Where a length of cable tray rail has been cut away for a branch, this member bridges the gap and carries the edges of two floors. Measure from the middle of the gap, on the cut rail's outer-face line and at the rails' underside, with x toward the main tray. Two side rails rest on the member; the inner edges of their 35 mm bottom flanges cross x = 0 at y = ±460 mm, and the flanges must stay clear beyond y = ±700 for brackets. M8 square-neck bolts come down at x = 20, y = 0, ±350 and ±650, and their nuts must be reachable from the main tray's side. There is 120 mm of room below. The floors bring 1,560 N, spread between the rails. Yearly need is 2,000, for 20 years outdoors.

The unsupported length is 920 mm, so the moment is 1,560 × 920 / 8 = 179,000 N·mm. A channel of 2.5 mm S235, 100 mm deep with 40 mm flanges, has a section modulus of about 11,000 mm³ through its middle bolt hole. That gives 16 MPa in plain bending. The load also twists the channel, so its top flange runs on under both rails to give long laps for welding.

A closed tube would twist less, but it would hide the nuts. The open side faces the main tray for the spanner.

At 1,380 mm long the channel ends at y = ±690, clear of the brackets. It is laser-cut and folded twice, with an inside radius equal to its thickness. Five 9 mm square holes hold the bolt necks. The exposed flange corners are rounded to 3 mm. Zinc is applied by hot dipping after welding.

The model, in build123d:

```python
"""Apron. Channel that carries the edges of both floors across the opening in the main tray.

The origin is on the underside of the foot, 100 mm below the brief's datum at the rails' underside; x and y agree."""

from build123d import *

WIDTH = 300
RADIUS, STRAIGHT = 500, 300
CURVE_Y = WIDTH / 2 + RADIUS
TIP_Y = CURVE_Y + STRAIGHT
CORNER_R = 3  # on cut corners that hands and cables meet
APRON_T, APRON_R = 2.5, 2.5
APRON_H, APRON_FLANGE, APRON_SETBACK = 100, 40, 260
APRON_L = 2 * (TIP_Y - APRON_SETBACK)
SQUARE, SQUARE_R = 9, 1  # holds the neck of an ISO 8678 M8 tray bolt
BOLT_INSET = APRON_FLANGE / 2
BOLT_PITCH = 350
FLOOR_BOLT_YS = (-BOLT_PITCH, 0, BOLT_PITCH)
BOLT_YS = (-CURVE_Y, *FLOOR_BOLT_YS, CURVE_Y)  # the outer two go through the rails


def sheet_section(line, thickness):
    """Section of a folded sheet from its middle line: the two ends (u, v), and corners (u, v, inside radius) between."""
    with BuildSketch() as section:
        with BuildLine():
            FilletPolyline([p[:2] for p in line], radius=[p[2] + thickness / 2 for p in line[1:-1]])
        trace(line_width=thickness)
    return section.sketch


def apron_line():
    """Middle line of the apron's section, from the foot to the top flange."""
    mid = APRON_T / 2
    return [(APRON_FLANGE, mid), (mid, mid, APRON_R), (mid, APRON_H - mid, APRON_R), (APRON_FLANGE, APRON_H - mid)]


section = sheet_section(apron_line(), APRON_T)
with BuildPart() as apron:
    extrude(Plane.XZ * section, APRON_L / 2, both=True)
    fillet(apron.edges().filter_by(Axis.Z).group_by(Axis.X)[-1], CORNER_R)
    with BuildSketch(Plane.XY.offset(APRON_H)):
        with Locations([(BOLT_INSET, y) for y in BOLT_YS]):
            RectangleRounded(SQUARE, SQUARE, SQUARE_R)
    extrude(amount=-APRON_T, mode=Mode.SUBTRACT)

result = apron.part
```
